Grippers bolt to this piece, the last on a robot arm with 20 kg of payload.

- Datum: the front face of the hub behind it, on the tool's axis; mm, with y towards the locating pin.
- Hub: Ø76 rim, standing free for more than 3 behind its front face; eight M5 threads on Ø66, the first at 22.5°.
- Tool face: 10 in front of the datum.
- Gripper pattern, ISO 9409-1-50-4-M6: four M6 threads on Ø50 at 45°, Ø31.5 H7 recess, 6 mm H7 pin hole at (0, 25). The outer spigot isn't asked for.
- The tool face must stay clear of screw heads.
- A mark on the rim at −x has to show the zero position against a line on the fixed case.
- Torque 127 N m at the peak.
- Frequent gripper changes. 300 a year.

Repeated gripper changes wear threads and the recess, so the flange is steel, C45, turned and blackened. The Ø76 rear recess and the Ø31.5 front one are bored in one chucking, so that the gripper runs true to the hub.

It is Ø90 and 13 mm long: 10 mm in front of the hub, and 3 mm that reach back over its rim. The M6 threads and the pin hole go through the full 10 mm.

Eight M5 fix it from the front. Their counterbores are 5.5 mm deep for 5 mm heads, which leaves the tool face clear by 0.5 mm. They lie 22.5° from the M6 threads, with about 6 mm of steel between. All the holes in the face are cut in one set-up, so the patterns agree.

A 5 mm reamed hole in the rim, 9 mm deep, takes a pin as the zero mark.

CAD program (CadQuery, mm):

```python
"""Tool flange. z runs forward from its rear edge; the datum, the hub's front face, is at z = 3."""

from math import radians, tan
import cadquery as cq

CLEARANCE = {5: 5.5}  # ISO 273, medium
LEAD = 0.5  # lead-in chamfers

FLANGE_ZERO_PIN = (5, 8)
FLANGE_SPIGOT, FLANGE_D, FLANGE_L, HUB_D = 3, 90, 13, 76
BORE_D = 31.5

# holes and recess of ISO 9409-1-50-4-M6, without its 63 mm spigot
flange = (
    cq.Workplane("XZ")
    .polyline([
        (FLANGE_D / 2 - LEAD, 0),
        (FLANGE_D / 2, LEAD),
        (FLANGE_D / 2, FLANGE_L - LEAD),
        (FLANGE_D / 2 - LEAD, FLANGE_L),
        (BORE_D / 2 + LEAD, FLANGE_L),
        (BORE_D / 2, FLANGE_L - LEAD),
        (BORE_D / 2, FLANGE_SPIGOT + LEAD),
        (BORE_D / 2 + LEAD, FLANGE_SPIGOT),
        (HUB_D / 2, FLANGE_SPIGOT),
        (HUB_D / 2, LEAD),
        (HUB_D / 2 + LEAD, 0),
    ])
    .close()
    .revolve(360, (0, 0), (0, 1))
)

# tool holes (M6) and pin hole
flange = (
    flange.faces(">Z").workplane(origin=(0, 0, FLANGE_L))
    .polarArray(50 / 2, 45, 360, 4)
    .hole(6)
    .faces(">Z").workplane(origin=(0, 0, FLANGE_L))
    .pushPoints([(0, 25)])
    .hole(6)
)

# bolts to the hub
flange = (
    flange.faces(">Z").workplane(origin=(0, 0, FLANGE_L))
    .polarArray(66 / 2, 22.5, 360, 8)
    .cboreHole(CLEARANCE[5], 9.5, 5.5)
)

# blind hole of the zero pin, with its drill point
pin_r, pin_depth, pin_z = FLANGE_ZERO_PIN[0] / 2, FLANGE_ZERO_PIN[1] + 1, 7
zero_hole = (
    cq.Workplane("XZ", origin=(-FLANGE_D / 2, 0, pin_z))
    .polyline([
        (0, 0),
        (0, pin_r),
        (pin_depth, pin_r),
        (pin_depth + pin_r * tan(radians(20)), 0),
    ])
    .close()
    .revolve(360, (0, 0), (1, 0))
)

result = flange.cut(zero_hole)
```
